A welding torch swings on a motor-driven steel shaft, and no current may pass from its clamp into that shaft. Your piece goes between the two.

Distances are from the outer face of the shaft's last ball bearing. Its inner ring is 12.9 mm across outside. The 10 mm shaft ends at 21.5, with an M4 thread in its end. The bearing's housing has a 14 mm hole and ends at 5. The torch clamp's split hub has a 20 mm bore, reaches from 7 to 25, and is pinched by a screw. The welder loosens it to turn the torch.

It passes 5 N m to the torch, 7.5 N m at peak, and carries 30 N at 51. Arc heat and spatter are close by. 300 a year.

Phenolic laminate insulates, stands the arc's heat better than common plastics, and doesn't creep much when pinched. It is turned from rod.

The body is 20 mm outside for the hub and 10 mm inside for the shaft. A slit 1 mm wide along one side lets the hub's pinch close it on the shaft. The shaft is the harder grip: 7.5 N m at a 5 mm radius needs 1,500 N of friction, so the pinch screw must be tight.

A 24 mm flange, 1.5 mm thick, stops the hub and keeps it off the housing, with 0.5 mm of air behind it. A 12.6 mm nose passes through the housing's hole and rests on the bearing's inner ring only.

The outer end is closed, apart from the slit and a countersunk M4 hole. The bore is 0.3 mm deeper than the shaft is long, so the screw pulls the nose against the ring.

The part in build123d (millimetres):

```python
"""Hub bush. Split; it insulates the hub from the weave shaft.
z runs outward along the shaft, and the bearing's outer face is at z = 17."""

from build123d import *

CLEAR = {3: 3.4, 4: 4.5, 5: 5.5, 6: 6.6, 8: 9, 10: 11}
WIDTH = {608: 7, 698: 6, 6800: 5, 6901: 6}
BEARING_W = WIDTH[6800]
EASY = 0.02
BOSS_D = 12.6  # bears on the inner ring of a 6800
WORM_WHEEL_TOP = 12
CASE_Y = 22
HUB_Y = (24, 42)
HUB_BORE = 20
UP = (0, 0, 1)
DOWN = (0, 0, -1)
ADD = Mode.ADD
CUT = Mode.SUBTRACT


def both(width):
    return -width / 2, width / 2


def spots(way, points):
    """Places at the points, with z along way."""
    return [Plane(point, z_dir=way).location for point in points]


def facing(way, *points):
    return Locations(*spots(way, points))


def block(x, y, z, mode=ADD, r=0):
    """A box between limits; r rounds its upright edges."""
    shape = Solid.make_box(x[1] - x[0], y[1] - y[0], z[1] - z[0], Plane((x[0], y[0], z[0])))
    add(shape.fillet(r, shape.edges().filter_by(Axis.Z)) if r else shape, mode=mode)


def rod(d, start, end, mode=ADD):
    add(Solid.make_cylinder(d / 2, end - start, Plane.XY.offset(start)), mode=mode)


def turned(*profile, mode=ADD):
    """A body of revolution about z through (diameter, z) corners."""
    section = Face(Wire.make_polygon([(d / 2, 0, z) for d, z in profile]))
    add(Solid.revolve(section, 360, Axis.Z), mode=mode)


def hole(*profile):
    turned((0, profile[0][1]), *profile, (0, profile[-1][1]), mode=CUT)


def bore(d, depth, lead=0):
    """A flat-bottomed or through hole below the current places, with a lead-in."""
    hole(*([(d + 2 * lead, 0), (d, -lead)] if lead else [(d, 0)]), (d, -depth))


def countersunk(m, depth, head=2.24):
    """For an ISO 10642 head, unless another size is given in diameters."""
    hole((head * m, 0), (CLEAR[m], (CLEAR[m] - head * m) / 2), (CLEAR[m], -depth))


def rims(builder, *places):
    """The round edges about z at the given (diameter, z)."""
    return [e for e in builder.edges().filter_by(GeomType.CIRCLE) for d, z in places
            if abs(2 * e.radius - d) < 0.03 and (e.arc_center - Vector(0, 0, z)).length < 1e-3]


WEAVE_SHAFT_END = HUB_Y[1] - 3.5

start, (seat_z, end) = WORM_WHEEL_TOP + BEARING_W, HUB_Y
with BuildPart() as bush:
    rod(BOSS_D, start, seat_z)
    rod(24, CASE_Y + 0.5, seat_z)
    rod(HUB_BORE - EASY, seat_z, end)
    chamfer(rims(bush, (HUB_BORE - EASY, end)), 0.4)
    with facing(DOWN, (0, 0, start)):
        bore(10 + EASY, WEAVE_SHAFT_END + 0.3 - start)
    with facing(UP, (0, 0, end)):
        countersunk(4, 4)
    block((0, 12), both(1), (start, end), CUT)

result = bush.part
```
